A rail-guided warehouse vehicle needs a removable cover over the end housing that holds its drives. Sizes are in mm: x from the vehicle's middle, v outward from the bulkhead, z above the rail.

- It rests on two 8 mm plates centred on x = ±397. Their edges run up at v = 263.5 to z = 152, slope to v = 180 at z = 195.5, and go back level to v = 0.
- Each plate has M4 threads at z = -21 in its end edge and at v = 29 in its top edge.
- Separate side covers, with outer faces at x = ±475, hang from it by 3.2 mm rivets at x = ±459: z = 26 and 134, v = 40 and 140.
- The rails begin at x = ±420 and reach up to z = 0.
- A radio unit behind it must send and show its lamp through an area 108 x 61 about x = 308, z = 95.5. It hangs on two M4 screws 65 either side.
- People pull the 79 kg vehicle by this cover, with both hands, below z = 10.
- Bought rubber trim for 1.5 mm sheet clips over the edges that the hands hold, and round the radio's opening.
- 500 a year.

The supporting edges already give the shape: an end face, a slope and a top. One 1.5 mm sheet of aluminium 5052 with two folds follows them, so laser and press brake are enough and no press tool is needed. Powder coat finishes it.

The sheet is 946 mm wide, so its edges stop 2 mm inside the side covers' faces. The end face runs down to z = -60. Beyond x = ±412 it is cut away below z = 10, which leaves 8 mm beside each rail and 10 mm above it.

Two notches, 117 mm wide and open at the bottom, reach up to z = 7 and take a hand each. They lie about x = ±306.5, so the pull has a short way to the M4 screws in the plates. The rubber trim must be on before anyone pulls, as the bare 1.5 mm edge would cut into the fingers.

Aluminium would block the radio, so the window is a plain opening of 108 x 61 mm with 9 mm corners. Rivet holes are 3.5 mm and screw holes 4.5 mm, all cut in the flat sheet.

CAD program (CadQuery, mm):

```python
"""Front hood."""

import math
import cadquery as cq

DEPTH = 265
TOP = 197
HOOD_T = 1.5
HOOD_HALF = 473
CREASE = 157
SLOPE = 80  # length of the slanted face along the aisle
WING, SKIRT, SKIRT_HALF = 10, -60, 412
GRIP_X, GRIP_W, GRIP_TOP, GRIP_R = 306.5, 117, 7, 13  # hand notches
WINDOW_X, WINDOW_Z, WINDOW_W, WINDOW_H, WINDOW_R = 308, 95.5, 108, 61, 9
WINDOW_SCREWS = 65
RIVET_HOLE, RIVET_X, RIVET_Z, RIVET_V = 3.5, 459, (26, 134), (40, 140)
HOOD_SCREW_Z, HOOD_SCREW_V = -21, 29
SIDE_X, SIDE_T = 393, 8  # inner face of the side plates
SIDE_MID = SIDE_X + SIDE_T / 2
CLEAR = {4: 4.5}
SIDES = (1, -1)

# Folded sheet: the outer and inner corners of its two bends
slant = math.atan2(TOP - CREASE, SLOPE)
outer = [(DEPTH, CREASE), (DEPTH - SLOPE, TOP)]
inner = [
    (DEPTH - HOOD_T, CREASE - HOOD_T * math.tan((math.pi / 2 - slant) / 2)),
    (DEPTH - SLOPE - HOOD_T * math.tan(slant / 2), TOP - HOOD_T),
]
hood = (
    cq.Workplane("YZ")
    .polyline([(DEPTH, SKIRT), *outer, (0, TOP), (0, TOP - HOOD_T), *inner[::-1], (DEPTH - HOOD_T, SKIRT)])
    .close()
    .extrude(HOOD_HALF, both=True)
)
for corners, radius in ((outer, 2 * HOOD_T), (inner, HOOD_T)):
    for y, z in corners:
        hood = hood.edges(cq.selectors.NearestToPointSelector((0, y, z))).fillet(radius)

front = cq.Workplane("XZ", origin=(0, DEPTH, 0))  # its normal points into the hood
top = cq.Workplane("XY", origin=(0, 0, TOP))

# room for the rail
rail_w, rail_h = HOOD_HALF + 10 - SKIRT_HALF, WING - SKIRT + 10
rail_room = (
    front.pushPoints([(s * (SKIRT_HALF + rail_w / 2), WING - rail_h / 2) for s in SIDES])
    .rect(rail_w, rail_h)
    .extrude(HOOD_T)
    .edges("|Y")
    .fillet(2)
)

grips = (
    front.pushPoints([(s * GRIP_X, (SKIRT + GRIP_TOP) / 2) for s in SIDES])
    .rect(GRIP_W, GRIP_TOP - SKIRT)
    .extrude(HOOD_T)
    .edges("|Y and >Z")
    .fillet(GRIP_R)
)

window = (
    front.center(WINDOW_X, WINDOW_Z)
    .rect(WINDOW_W, WINDOW_H)
    .extrude(HOOD_T)
    .edges("|Y")
    .fillet(WINDOW_R)
)

hood = hood.cut(rail_room).cut(grips).cut(window)

# Rivet and screw holes in the front
front_screws = [(s * SIDE_MID, HOOD_SCREW_Z) for s in SIDES]
front_screws += [(WINDOW_X + s * WINDOW_SCREWS, WINDOW_Z) for s in SIDES]
hood = (
    hood.copyWorkplane(front)
    .pushPoints([(s * RIVET_X, z) for s in SIDES for z in RIVET_Z])
    .circle(RIVET_HOLE / 2)
    .cutBlind(HOOD_T)
    .copyWorkplane(front)
    .pushPoints(front_screws)
    .circle(CLEAR[4] / 2)
    .cutBlind(HOOD_T)
)

# Rivet and screw holes in the top
hood = (
    hood.copyWorkplane(top)
    .pushPoints([(s * RIVET_X, v) for s in SIDES for v in RIVET_V])
    .circle(RIVET_HOLE / 2)
    .cutBlind(-HOOD_T)
    .copyWorkplane(top)
    .pushPoints([(s * SIDE_MID, HOOD_SCREW_V) for s in SIDES])
    .circle(CLEAR[4] / 2)
    .cutBlind(-HOOD_T)
)

result = hood
```
